Each corner post of a machine stand ends 4 mm below the deck, and its open end must be closed flush with it, against chips and sharp edges. The post is an L of 80 × 80 mm with legs 40 mm wide and an outer corner of 35 mm radius; measured from that corner's two faces, open round holes of 6.8 mm run down it at (60, 20) and (20, 60). The stand's rails butt against the ends of both legs, and the deck against their two inner faces; all of them rise to the deck's height, so the closure drops into a recess that is open only on the two outer faces. Nothing rests on the closure but a hand or a cloth, in coolant mist, and 800 a year are fitted without tools.

At 800 a year, and with no load to carry, this is a small ABS moulding in black. The plate repeats the post's L and fills the 4 mm up to the deck. At the post's full size it would have no gap to the rails and the deck beside it, and a cap or a post that is a tenth of a millimetre off could jam before it is down. So the plate's two leg ends and two inner edges each stand back by 0.5 mm, while its outer edges lie flush with the post's faces. Its upper edge is bevelled by 0.6 mm over the last 1.5 mm, so a hand finds no sharp corner.

Two pegs, 10 mm long, hold it in the post's own holes, so there are no screws. A plain peg would need a close tolerance to grip. These are 6.6 mm at the root, loose in the 6.8 mm hole, and carry four thin ribs that measure 7.2 mm across and are crushed on the way in. The ribs taper at the tip to start easily. A hole of about 3 mm up the middle of each peg keeps its wall under 2 mm, which limits sink marks on the visible face. The pegs narrow by 0.2 mm toward the tip, for release from the mould.

CAD program (CadQuery, mm):

```python
"""Post cap."""

import cadquery as cq

CELL = 40  # module of the profiles
POST_R, CAP_T, CAP_GAP = 35, 4, 0.5  # the gap is to the rails and the deck
PEG_D, PEG_L, PEG_RIB_D, PEG_RIB_W = 6.6, 10, 7.2, 0.8  # the ribs are crushed in the post's ports

POST_PORTS = [(3 * CELL / 2, CELL / 2), (CELL / 2, 3 * CELL / 2)]


def cap_plan(inset=0.0):
    """The post's L, less the gap at its leg ends and inner edges."""
    far, mid = 2 * CELL - CAP_GAP - inset, CELL - CAP_GAP - inset
    points = [(inset, inset), (far, inset), (far, mid), (mid, mid), (mid, far), (inset, far), (inset, inset)]
    return cq.Sketch().polygon(points).vertices("<X and <Y").fillet(POST_R - inset).reset()


def rib_plan(inset, r):
    return cq.Sketch().rect(PEG_RIB_D - 2 * inset, PEG_RIB_W - 2 * inset).vertices().fillet(r).reset()


lead_in = (
    cq.Workplane("XZ")
    .polyline([(0, 0.5 - PEG_L), (PEG_D / 2 - 0.3, 0.5 - PEG_L), (PEG_D, 1), (0, 1)])
    .close()
    .revolve(360, (0, 0, 0), (0, 1, 0))
)
rib = (
    cq.Workplane("XY")
    .placeSketch(rib_plan(0.1, 0.2).moved(cq.Location(cq.Vector(0, 0, -PEG_L))), rib_plan(0, 0.3))
    .loft(ruled=True)
    .intersect(lead_in)
)

bottom = cq.Vector(0, 0, -PEG_L)
peg = (
    cq.Workplane(obj=cq.Solid.makeCone(PEG_D / 2 - 0.1, PEG_D / 2, PEG_L, bottom))
    .union(rib)
    .union(rib.rotate((0, 0, 0), (0, 0, 1), 90))
    .cut(cq.Workplane(obj=cq.Solid.makeCone(1.6, 1.4, PEG_L, bottom)))
)

cap = (
    cq.Workplane("XY")
    .placeSketch(
        cap_plan(),
        cap_plan().moved(cq.Location(cq.Vector(0, 0, CAP_T - 1.5))),
        cap_plan(0.6).moved(cq.Location(cq.Vector(0, 0, CAP_T))),
    )
    .loft(ruled=True)
)
for x, y in POST_PORTS:
    cap = cap.union(peg.translate((x, y, 0)))

result = cap
```
